In each pole of a 100 A breaker, one conductor links the supply lug to the fixed contact tip; three per breaker make 300,000 a year, and each must also pass 5 kA faults. From the terminal screw's axis and seat, a lug with a 6.4 mm hole lies on top, an M6 nut below, and the seat is 15.3 mm wide. From 9.7 mm inward a second seat, 2.5 mm lower, runs to 42.5 mm; an M3 screw rises through it at 21 mm, to 1.9 mm above it, in a recess 5.3 mm wide and 1.6 mm deep, and the 7 × 8 mm tip is centred at 38 mm. Above the first seat, a cover tongue leaves 2.3 mm from 7.9 to 9.5 mm inward, and the arc chute's back leaves 1.1 mm from 12.3 to 13.3 mm; the chute's cheeks stand 16 mm apart.

Lug and contact tip sit at two levels, 2.5 mm apart, so the conductor is a cranked strap. It is stamped from 2 mm copper in a progressive die and silver plated for the lug joint.

The place of the crank is tight. The strap must still be level under the tongue, with 0.3 mm to spare, and already low enough to pass under the chute's back. It therefore drops within 5.2 mm of length, bends included, at about 35°, with inside radii of 1.6 mm.

A width of 15 mm leaves 0.5 mm to each chute cheek and gives 15 × 2 = 30 mm², so 100 A makes 3.3 A/mm². At the M3 thread 24 mm² remains, or 4.2 A/mm². A collar drawn 1.4 mm down lengthens that thread to 3.4 mm.

The strap ends 1 mm past the tip. The housing's seat backs the tip's whole length, so closing blows do not bend the copper.

CAD program (OpenSCAD, mm):

```openscad
// Line strap.

$fn = 96;

HEIGHT = 236;
BASE_END = 11;
ROOM_END = 26.5;
TERMINAL_Y = 17;
STRAP_W = 15;
STRAP_T = 2;
STRAP_Z = 11.5;
LUG_HOLE = 6.4;
LINE_SCREW_Y = 198;
LINE_Z = 9;
COLLAR_D = 5;
COLLAR_H = 1.4;
CONTACT_Y = 181;

eps = 0.01;

y = HEIGHT - TERMINAL_Y;
drop = LINE_Z - STRAP_Z;
t = STRAP_T;
joggle = TERMINAL_Y - ROOM_END - 1.1;

function heading(v) = atan2(v[1], v[0]);
function left(a) = [-sin(a), cos(a)];

// Angle turned from direction u to direction v, positive to the left
function turn(u, v) = atan2(cross(u, v), u * v);

// Points round the bend at p, at a distance side to the left of the centre line
function bend(p, u, v, radius, side) =
    let (
        a = heading(u),
        b = turn(u, v),
        s = sign(b),
        centre = p + s * radius / cos(b / 2) * left(a + b / 2),
        n = ceil($fn * abs(b) / 360)
    )
    [for (i = [0 : n]) centre + (side - s * radius) * left(a + b * i / n)];

// One edge of the strip, from the first point to the last
function edge(points, radius, side) =
    let (n = len(points) - 1)
    concat(
        [points[0] + side * left(heading(points[1] - points[0]))],
        [for (i = [1 : n - 1])
            each bend(points[i], points[i] - points[i - 1], points[i + 1] - points[i], radius, side)],
        [points[n] + side * left(heading(points[n] - points[n - 1]))]
    );

// Strip of thickness t bent along a centre line in YZ, with inside radius r
module formed(points, t, r, width) {
    upper = edge(points, r + t / 2, -t / 2);
    lower = edge(points, r + t / 2, t / 2);
    translate([-width / 2, 0, 0])
        rotate([90, 0, 90])
            linear_extrude(width)
                polygon(concat(upper, [for (i = [len(lower) - 1 : -1 : 0]) lower[i]]));
}

module bore(y, d, z0, z1) {
    translate([0, y, z0 - eps])
        cylinder(d = d, h = z1 - z0 + 2 * eps);
}

// Drawn down out of a strap, to give an M3 screw more than its diameter of thread
module tapped_collar(y, z) {
    difference() {
        union() {
            children();
            translate([0, y, z - COLLAR_H])
                cylinder(d = COLLAR_D, h = COLLAR_H + eps);
        }
        bore(y, 3, z - COLLAR_H, z + STRAP_T);
    }
}

module strap() {
    tapped_collar(LINE_SCREW_Y - y, drop)
        difference() {
            formed([
                [TERMINAL_Y - BASE_END, t / 2],
                [joggle, t / 2],
                [joggle - 3.5, drop + t / 2],
                [CONTACT_Y - 5 - y, drop + t / 2]
            ], t, 0.8 * t, STRAP_W);
            bore(0, LUG_HOLE, 0, t);
        }
}

strap();
```
